A grill cart needs a left wall that carries half of a 50 kg head: 125 N at each of two 1/4-20 bolts from above, with a factor of 2 against permanent set. Take the outside lower front corner as datum, y back along the wall, x inward, z up. The wall is 254.6 mm long and splays out 4° to the rear. The panels in front and behind lie square to the cart. The head bolts are at (45, 41) and (51, 130), on a plane that starts at z 560 and falls 1.7° rearward. #10-24 screws join the front panel 12 mm in, at z 45, 279 and 513, and 1/4-20 screws a rear brace 21 mm in, at z 480 and 522. One 1/4-20 screw holds the wall down at (14, 210). A heat shield's corner crosses the front joint from 7.5 mm in, at z 488 to 500. A cylinder retainer hangs on 1/4-20 screws at y 48, z 350 and 310, and a hose bushing needs a 31.75 mm hole at y 109, z 376; the top needs another of that size at (22, 160). At the rear, nothing below z 440 may reach in more than 50 mm. Outdoors; 4,000 a year.

The head bolts sit well inboard of the wall, so bending at the top fold settles the thickness. From the front nut to the fold is 41 mm, and about 60 mm of fold resists: 125 × 41 × 6 / (60 × 2²) ≈ 128 MPa in 2 mm stainless 304. Against 210 MPa yield the factor is 1.6, short of the 2 asked. So the sheet is 2.5 mm, whose larger bend ends 1 mm nearer the nut: 125 × 40 × 6 / (60 × 2.5²) = 80 MPa, a factor of 2.6, at about 0.7 kg more a panel. The brace under the top flange sits 0.5 mm lower, which the play in its screw holes allows, and the heat shield 0.5 mm further forward, which its notch allows. As the bends also reach 1 mm further in, the designers of the brace and the shield are asked to take 1 mm off each end of theirs.

The panel is laser-cut and folded. Upright flanges of 21 mm in front and 38 mm behind stiffen the wall and take the joining screws. The 63.5 mm top flange takes two clinch nuts, and a round relief ends its fold. A foot 132 mm long takes the hold-down screw. The front flange is notched for the shield, and the rear one stops at 547.5 mm so that the brace can pass over it. The top flange also has a 31.75 mm hole.

The part in CadQuery (millimetres):

```python
"""Left panel."""

from math import cos, radians, sin, tan
import cadquery as cq

QUARTER_HOLE = 7.1
TEN_HOLE = 5.3
CLINCH_HOLE = 8.75
FLOOR_Z = 140
WELL_Y = 42
T = 1.2  # front panel and brace; all panels are bent to a radius of their thickness, except at the front corners
SIDE_T = 2.5  # thicker, as the plain top flanges carry the head
SEAM_Y = -71
REAR_Y = 183
SEAM_X = 194.5
SPLAY = 4
SEAM_W, SEAM_HOLE_IN, SEAM_HOLE_Z = 21, 12, (45, 279, 513)
FOOT_W = 28
FOOT_HOLE_IN = 14
RELIEF = 2
FOOT_FROM, FOOT_TO, FOOT_HOLE_Y = 110, 242, 210
SIDE_H, TOP_SLOPE, TOP_W, TOP_FROM = 560, 1.7, 63.5, 22  # the top falls to the rear, toward the head's drain
SEAM_TOP, REAR_TOP, REAR_W = 554, 547.5, 38  # the front stops below the top's bend
TOP_RELIEF = 3  # a round notch where the top fold starts
TOP_CORNER_R = 8
CORNER_BREAK = 5
HEAD_X, HEAD_Y = 152.4, (-26.5, 62.4)  # grill head: four 1/4-20 bolts, 12 x 3 1/2 in
PORT_D, WALL_PORT = 31.75, (109, 376)
TOP_PORT = (183.5, 90.5)
BRACE_HOLE_X = 191
BRACE_HOLE_Z = (522, 480)
SHIELD_T = 0.8
SHIELD_Z = 494
LIP_FROM = -52
LIP_ANGLE = 14
NOTCH_IN = 7.5
NOTCH_H = 12
RETAINER_Z = 350
GUIDE_DROP = 40
FINGER_ROOM = 30
ARM_W = 42
SIDE_L = (REAR_Y - SEAM_Y) / cos(radians(SPLAY))
NOTCH_Z = SHIELD_Z - SHIELD_T / cos(radians(LIP_ANGLE)) - (LIP_FROM - SEAM_Y + T) * tan(radians(LIP_ANGLE))
LEFT = cq.Location((-SEAM_X, SEAM_Y, FLOOR_Z), (0, 0, SPLAY))


def polar(r, angle):
    return cq.Vector(r * cos(radians(angle)), r * sin(radians(angle)), 0)


SEAM_FACE = cq.Plane((0, 0, 0), polar(1, -SPLAY), polar(1, -SPLAY - 90))
REAR_FACE = cq.Plane((0, SIDE_L, 0), polar(1, -SPLAY), polar(1, -SPLAY - 90))
TOP_FACE = cq.Plane((0, 0, SIDE_H), (1, 0, 0), (0, sin(radians(TOP_SLOPE)), cos(radians(TOP_SLOPE))))
RETAINER_Y = (
    (LEFT.inverse * cq.Location((0, WELL_Y, 0))).toTuple()[0][1] - ARM_W / 2 - FINGER_ROOM
)  # the arm points at the cylinder's axis


def wall_x(y):
    """Half the pedestal's width at y."""
    return SEAM_X + (y - SEAM_Y) * tan(radians(SPLAY))


def on_top(x, y):
    """Where the cart's point -x, y lies on the left top flange."""
    p = (LEFT.inverse * cq.Location((-x, y, 0))).toTuple()[0]
    return p[0], p[1] / cos(radians(TOP_SLOPE))


def bent(plane, points, t):
    """Section of bent sheet: its outside runs through the points, turning left, with inner radii of t."""
    points = [cq.Vector(p) for p in points]
    ways = [(b - a).normalized() for a, b in zip(points, points[1:])]
    setbacks = [0] + [2 * t * tan(a.getAngle(b) / 2) for a, b in zip(ways, ways[1:])] + [0]
    outside, inside = [], []
    for i, way in enumerate(ways):
        start = points[i] + way * setbacks[i]
        end = points[i + 1] - way * setbacks[i + 1]
        across = cq.Vector(-way.y, way.x, 0) * t
        outside.append((start, end))
        inside.insert(0, (end + across, start + across))

    section = cq.Workplane(plane).moveTo(outside[0][0].x, outside[0][0].y)
    section = section.lineTo(outside[0][1].x, outside[0][1].y)
    for start, end in outside[1:]:
        section = section.tangentArcPoint(start, relative=False).lineTo(end.x, end.y)
    section = section.lineTo(inside[0][0].x, inside[0][0].y).lineTo(inside[0][1].x, inside[0][1].y)
    for start, end in inside[1:]:
        section = section.tangentArcPoint(start, relative=False).lineTo(end.x, end.y)
    return section.close()


def seam_cuts(x, way):
    """Screw holes and the shield's notch in a seam flange whose wall is at x."""
    return (
        cq.Sketch()
        .push([(x + way * (NOTCH_IN + SEAM_W / 2), NOTCH_Z + NOTCH_H / 2)])
        .rect(SEAM_W, NOTCH_H)
        .reset()
        .vertices()
        .fillet(1)
        .reset()
        .push([(x + way * SEAM_HOLE_IN, z) for z in SEAM_HOLE_Z])
        .circle(TEN_HOLE / 2)
        .reset()
    )


def foot(length, hole, t):
    """A foot that is folded in from a wall in the XZ plane, and the window that it leaves in the wall."""
    high = 2 * t + 1.5
    tab = (
        bent("YZ", [(0, high), (0, 0), (FOOT_W, 0)], t)
        .extrude(length / 2, both=True)
        .edges("|Z")
        .edges(">Y")
        .fillet(CORNER_BREAK)
    )
    # smaller than the threaded insert in the cart's base, on which the foot bears
    tab = tab.cut(cq.Workplane("XY").moveTo(hole, FOOT_HOLE_IN).circle(QUARTER_HOLE / 2).extrude(t))
    window = (
        cq.Workplane("XY")
        .box(length + 2 * RELIEF, t, 2 * high, centered=(True, False, True))
        .edges("|Y")
        .fillet(0.9)
    )
    return tab, window


def side_panel():
    """A left side: its wall's outside is x = 0, and its front edge y = 0."""
    inward, rear = polar(1, -SPLAY), cq.Vector(0, SIDE_L, 0)
    t, top_to, drop = SIDE_T, SIDE_L - 6, 20  # the top ends short of the rear bend
    tab, window = foot(FOOT_TO - FOOT_FROM, (FOOT_FROM + FOOT_TO) / 2 - FOOT_HOLE_Y, t)

    panel = bent("XY", [rear + inward * REAR_W, rear, (0, 0), inward * SEAM_W], t).extrude(SEAM_TOP)
    # the brace passes over the rear flange
    panel = panel.cut(
        cq.Workplane("XY", origin=(0, TOP_FROM + 5, REAR_TOP)).box(2 * REAR_W, SIDE_L, drop, centered=False)
    )
    panel = (
        panel.edges(cq.selectors.ParallelDirSelector(SEAM_FACE.zDir))
        .filter(lambda e: e.Center().x > SEAM_W - 1)
        .fillet(CORNER_BREAK)
    )

    top_start = cq.Plane(TOP_FACE.toWorldCoords((0, TOP_FROM, 0)), (1, 0, 0), TOP_FACE.yDir * -1)
    top = (
        bent(top_start, [(TOP_W, 0), (0, 0), (0, -drop)], t)
        .extrude(-(top_to - TOP_FROM))
        .edges(cq.selectors.ParallelDirSelector(TOP_FACE.zDir))
        .edges(">X")
        .fillet(TOP_CORNER_R)
    )
    panel = panel.union(top)
    panel = panel.cut(
        cq.Workplane(cq.Plane(TOP_FACE.origin, TOP_FACE.yDir, (1, 0, 0)))
        .center(TOP_FROM - TOP_RELIEF / 2, 0)
        .slot2D(5 * t + TOP_RELIEF, TOP_RELIEF, 90)
        .extrude(t)
    )

    panel = panel.cut(
        cq.Workplane(TOP_FACE)
        .pushPoints([on_top(HEAD_X, y) for y in HEAD_Y])
        .circle(CLINCH_HOLE / 2)
        .extrude(-t)
    )
    panel = panel.cut(cq.Workplane(TOP_FACE).pushPoints([on_top(*TOP_PORT)]).circle(PORT_D / 2).extrude(-t))
    panel = panel.cut(cq.Workplane(SEAM_FACE).placeSketch(seam_cuts(0, 1)).extrude(-t))
    panel = panel.cut(
        cq.Workplane(REAR_FACE)
        .pushPoints([(wall_x(REAR_Y) - BRACE_HOLE_X, z) for z in BRACE_HOLE_Z])
        .circle(QUARTER_HOLE / 2)
        .extrude(t)
    )
    panel = panel.cut(cq.Workplane("YZ").pushPoints([WALL_PORT]).circle(PORT_D / 2).extrude(t))

    foot_at = (0, (FOOT_FROM + FOOT_TO) / 2, 0)
    panel = panel.cut(window.rotate((0, 0, 0), (0, 0, 1), -90).translate(foot_at))
    return panel.union(tab.rotate((0, 0, 0), (0, 0, 1), -90).translate(foot_at))


# for the retainer's two screws
retainer_holes = (
    cq.Workplane("YZ")
    .pushPoints([(RETAINER_Y, RETAINER_Z), (RETAINER_Y, RETAINER_Z - GUIDE_DROP)])
    .circle(QUARTER_HOLE / 2)
    .extrude(SIDE_T)
)

result = side_panel().cut(retainer_holes)
```
